An encoder rides on the end of a motor shaft at up to 8000 rpm, and its body must be kept from turning while it stays free to follow the shaft's run-out and small axial shifts. Two fixed posts with M3 threads stand 24 mm either side of the shaft's axis; the encoder's flange face, Ø36, lies 0.8 behind the posts' faces and has two M2.5 threads 14 mm from the axis, on the line square to the posts. The encoder's Ø8 shaft passes through the middle, and 5,000 sets are built a year.

Stiff in one direction and soft in the others calls for thin legs that are loaded along their length when the encoder tries to turn. I stamp a flat plate from hard 301 spring strip, 0.3 thick. That leaves 0.5 for washers at the encoder, so the plate can flex clear of its face.

Each of the four screws has a Ø6 pad in the middle of a strip 1 mm wide, cut free by a 4 mm slot. Turning the body pulls and pushes the legs endwise. Run-out bends the post legs one way and the encoder legs the other, and axial shift bends them all across their thin side.

The free legs are 7.5 long at the posts and 9 at the encoder. Axially, 12EI/L³ gives about 12 and 7 N/mm a leg; four of each in series make 18 N/mm, so a 0.1 shift costs about 2 N. Corners have R0.6 against cracks, and the Ø11 bore clears the shaft by 1.5.

CAD program (CadQuery, mm):

```python
"""Torque arm. A plate whose four pads each hang on two thin legs: stiff against turning, soft along and across the shaft."""

from math import cos, radians, sin
import cadquery as cq

M3_CLEAR = 3.4
POST_PCD = 48
ENCODER_HOLE_PCD = 28
ARM_T = 0.3
ARM_BORE = 11
ARM_PAD_D = 6
ARM_SMALL_HOLE = 2.9
ARM_LEG_W, ARM_SLOT_W, ARM_POST_SLOT_L, ARM_ENCODER_SLOT_L, ARM_R = 1, 4, 21, 24, 0.6


def polar(r, angle):
    return r * cos(radians(angle)), r * sin(radians(angle))


def circle_of(pcd, count, first=0):
    return [polar(pcd / 2, first + k * 360 / count) for k in range(count)]


POSTS = circle_of(POST_PCD, 2)
ENCODER_HOLES = circle_of(ENCODER_HOLE_PCD, 2, 90)

pads = cq.Workplane("XY").pushPoints(POSTS + ENCODER_HOLES).circle(ARM_PAD_D / 2).extrude(ARM_T)

blank = (
    cq.Workplane("XY")
    .rect(POST_PCD + ARM_LEG_W, ENCODER_HOLE_PCD + ARM_LEG_W)
    .pushPoints(circle_of(POST_PCD - ARM_LEG_W - ARM_SLOT_W, 2))
    .rect(ARM_SLOT_W, ARM_POST_SLOT_L)
    .pushPoints(circle_of(ENCODER_HOLE_PCD - ARM_LEG_W - ARM_SLOT_W, 2, 90))
    .rect(ARM_ENCODER_SLOT_L, ARM_SLOT_W)
    .extrude(ARM_T)
)

arm = (
    blank.union(pads)
    .edges("|Z")
    .filter(lambda e: min(abs(e.Center().x), abs(e.Center().y)) > 0.1)
    .fillet(ARM_R)
    .pushPoints([(0, 0)])
    .circle(ARM_BORE / 2)
    .pushPoints(POSTS)
    .circle(M3_CLEAR / 2)
    .pushPoints(ENCODER_HOLES)
    .circle(ARM_SMALL_HOLE / 2)
    .cutBlind(ARM_T)
)

result = arm
```
